Design the large right-hand side cover of a floor-cleaning robot, 300 a year, with little money for tools.

Datum: the floor under the machine's middle.
- Outer face 306 mm out. Neighbouring covers begin 282.8 ahead, 330.8 behind and 966 high.
- A steel skirt stands behind the lower edge, outer face 302 out, top 224 high; lap over it.
- Frame bosses with M4 threads end 302.4 out: 262 ahead at 420 and 800 high, 300 behind at 420, and 230 behind at 955.
- At the front edge a sensor slot arrives, 313 to 340 high, its floor 285 out. Carry it on rearward.
- A louvre vent for a 50 mm hole, flange 58 mm, sits 235 behind and 845 high. It must not stick out.
- Service staff need a hand hold in the upper rear, at least 15 deep.

Inside, the chassis reaches 300.5 out up to 280 high. Above it the frame reaches 275 out, the edge of a bulkhead 278.5 at 276 ahead, and a cable 285 at 540 high. It carries its own weight and takes knocks from trolleys and wet hands.

The cover is 612 × 761 mm. An injection tool of that size can't be paid back by 300 a year, so I form it from ABS sheet over a single mould, trim it on a router and paint it. The wall is 3.5 mm, which puts the inner face at 302.5 mm, just on the bosses.

The sensor slot runs on as a groove 21 mm deep with sloping flanks, and ends past the middle. It also stiffens the flat sheet.

One triangular pocket, 20 mm deep, serves as hand hold and takes the vent, whose louvre then lies well below the surface. Its edges are rounded to 5 mm, so the sheet draws in without tearing. Groove and pocket both keep clear of the frame and the cable; the groove passes the bulkhead by 2.8 mm.

The pocket's upper and rear walls stand 80° off the outer face, so that fingers hook behind them. Walls that all slope toward the pocket's middle would lie only 33 to 44° off the face, and wet fingers would slide out. With 10° of draft the cover still leaves the mould. Only the long front wall, which no hand pulls on, slopes at 44°.

Four countersunk holes keep the screws flush. The lower edge steps from 216 mm at the front to 204 and laps the skirt all along.

CAD program (OpenSCAD, mm):

```openscad
// Right cover.

$fn = 96;

WALL = 3.5;  // formed ABS covers
SEAM = 0.8;  // gap between two covers
BOND = 0.1;  // glue line
ISLAND = 1.07;
HALF = 306;
SEAM_Y = -282;  // front edge of this cover
SHOULDER_Z = 966;
REAR_SEAM_Y = 330;
// lower edge: its height at the front, its height behind, and where it steps
HEM_Z = 216;
HEM_LOW = 204;
HEM_STEP_Y = -225;
// the lidar slot runs on along each side
GROOVE_X = 285;
GROOVE_Z = [292, 313, 340, 358];
GROOVE_END = 170;
// grip pocket in each side
POCKET = [[45, 905], [305, 905], [305, 630]];
POCKET_DEPTH = 20;
GRIP_DRAFT = 10;  // the pocket's upper and rear walls stand so near to square, and hold the fingers
LEDGE_Z = 1000;
VENT = [235, 845, 50];  // y, z and diameter of the vent in each grip pocket
TUBE = 25.4;
CLEAR_M4 = 4.5;  // clearance hole
BOSS_L = 27.5;
POST_Y = [-262, 300];
RAIL_TOP = LEDGE_Z - WALL - BOND - BOSS_L;
RAIL_Z = RAIL_TOP - TUBE / 2;
POST_SCREW_Z = [420, 800];
// y and z of the side covers' flush screws
SIDE_BOSSES = [
    [POST_Y[0], POST_SCREW_Z[0]],
    [POST_Y[0], POST_SCREW_Z[1]],
    [POST_Y[1], POST_SCREW_Z[0]],
    [230, RAIL_Z - 1]
];

EDGE_R = 5;  // rounding inside the groove and the grip pocket
AROUND = 12;  // facets of a rounded corner, from wall to wall
DOWN = 8;  // facets of a rounded edge, from wall to floor
RUN_OUT = 20;  // how far the pocket cutters run past the cover
eps = 0.01;


// A plane as its unit normal and its distance from the origin.
function facet(point, normal) =
    let (n = normal / norm(normal)) [n, n * point];

// The plane through three corners that faces away from a point inside.
function through(a, b, c, inside) =
    let (n = cross(b - a, c - a))
    facet(a, n * (a - inside) > 0 ? n : -n);

// The point where three planes meet, each moved in by inset.
function meet(a, b, c, inset) =
    ((a[1] - inset) * cross(b[0], c[0])
     + (b[1] - inset) * cross(c[0], a[0])
     + (c[1] - inset) * cross(a[0], b[0])) / (a[0] * cross(b[0], c[0]));

// Directions in equal steps from a towards b, without b itself.
function arc(a, b, steps) =
    let (w = acos(a * b))
    [for (i = [0 : steps - 1])
        (sin(w * (1 - i / steps)) * a + sin(w * i / steps) * b) / sin(w)];

// The groove is open at the front edge of the cover.
FRONT = facet([0, SEAM_Y - RUN_OUT, 0], [0, -1, 0]);
OUTER = facet([HALF + RUN_OUT, 0, 0], [1, 0, 0]);

// Directions around the corner between two walls; the open front has no rounding.
function turn(a, b) =
    a == FRONT ? [b[0]]
    : b == FRONT ? [a[0]]
    : concat(arc(a[0], b[0], AROUND), [b[0]]);

// A convex body with rounded edges: its floor, and its walls in order around it.
module pocket(floor_x, walls, depth) {
    base = facet([floor_x, 0, 0], [-1, 0, 0]);
    r = EDGE_R + depth;
    points = [
        for (i = [0 : len(walls) - 1])
            let (
                a = walls[i],
                b = walls[(i + 1) % len(walls)],
                turns = turn(a, b),
                low = meet(base, a, b, EDGE_R),
                high = meet(OUTER, a, b, EDGE_R)
            )
            each concat(
                [low + r * base[0]],
                [for (n = turns) high + r * n],
                [for (n = turns) for (m = arc(n, base[0], DOWN)) low + r * m]
            )
    ];
    hull()
        polyhedron(points, [for (i = [0 : len(points) - 3]) [i, i + 1, i + 2]]);
}

// A box between two values on each axis.
module brick(x, y, z) {
    translate([x[0], y[0], z[0]])
        cube([x[1] - x[0], y[1] - y[0], z[1] - z[0]]);
}

// For ISO 10642 M4, sunk from the outer face.
module countersink() {
    r = CLEAR_M4 / 2;
    head_r = 4.5;
    rotate([0, 90, 0])
        rotate_extrude($fn = 48)
            polygon([
                [0, -6],
                [r, -6],
                [r, r - head_r],
                [head_r + eps, eps],
                [0, eps]
            ]);
}

// The lidar slot, grown by depth.
module groove(depth) {
    low = GROOVE_Z[0];
    floor_z = GROOVE_Z[1];
    ceiling = GROOVE_Z[2];
    high = GROOVE_Z[3];
    inside = [HALF, 0, floor_z];
    pocket(GROOVE_X, [
        through([HALF, 0, low], [HALF, 1, low], [GROOVE_X, 0, floor_z], inside),
        through([HALF, GROOVE_END, high], [HALF, GROOVE_END - 44, low],
                [GROOVE_X, GROOVE_END - 60, floor_z], inside),
        through([HALF, 0, high], [HALF, 1, high], [GROOVE_X, 0, ceiling], inside),
        FRONT
    ], depth);
}

// The grip pocket, grown by depth.
module grip(depth) {
    middle = (POCKET[0] + POCKET[1] + POCKET[2]) / 3;
    corner = [HALF, POCKET[1][0], POCKET[1][1]];
    // the long front wall, then the upper and the rear one
    pocket(HALF - POCKET_DEPTH, [
        through([HALF, POCKET[2][0], POCKET[2][1]],
                [HALF, POCKET[0][0], POCKET[0][1]],
                [HALF - 3 * POCKET_DEPTH, middle[0], middle[1]],
                [HALF, middle[0], middle[1]]),
        facet(corner, [-tan(GRIP_DRAFT), 0, 1]),
        facet(corner, [-tan(GRIP_DRAFT), 1, 0])
    ], depth);
}

module pockets(depth) {
    groove(ISLAND * depth);
    grip(ISLAND * depth);
}

// The formed skin, with the pockets' walls behind it.
module shell() {
    y = [SEAM_Y, REAR_SEAM_Y];
    z = [HEM_LOW, SHOULDER_Z - SEAM];
    difference() {
        union() {
            brick([HALF - WALL, HALF], y, z);
            intersection() {
                brick([HALF - 30, HALF], y, z);
                pockets(WALL);
            }
        }
        pockets(0);
    }
}

// Hem step and vent, drawn in y and z.
module side_cuts() {
    step_r = 8;
    angle = atan2(HEM_Z - HEM_LOW + 6, 21);
    hull() {
        polygon([
            [SEAM_Y - 6, HEM_LOW - 6],
            [HEM_STEP_Y + 21, HEM_LOW - 6],
            [SEAM_Y - 6, HEM_Z]
        ]);
        translate([HEM_STEP_Y - step_r * tan(angle / 2), HEM_Z - step_r])
            circle(step_r);
    }
    translate([VENT[0], VENT[1]])
        circle(VENT[2] / 2 + 0.25);
}


difference() {
    shell();
    translate([HALF - 40, 0, 0])
        rotate([90, 0, 90])
            linear_extrude(41) side_cuts();
    for (p = SIDE_BOSSES)
        translate([HALF, p[0], p[1]]) countersink();
}
```
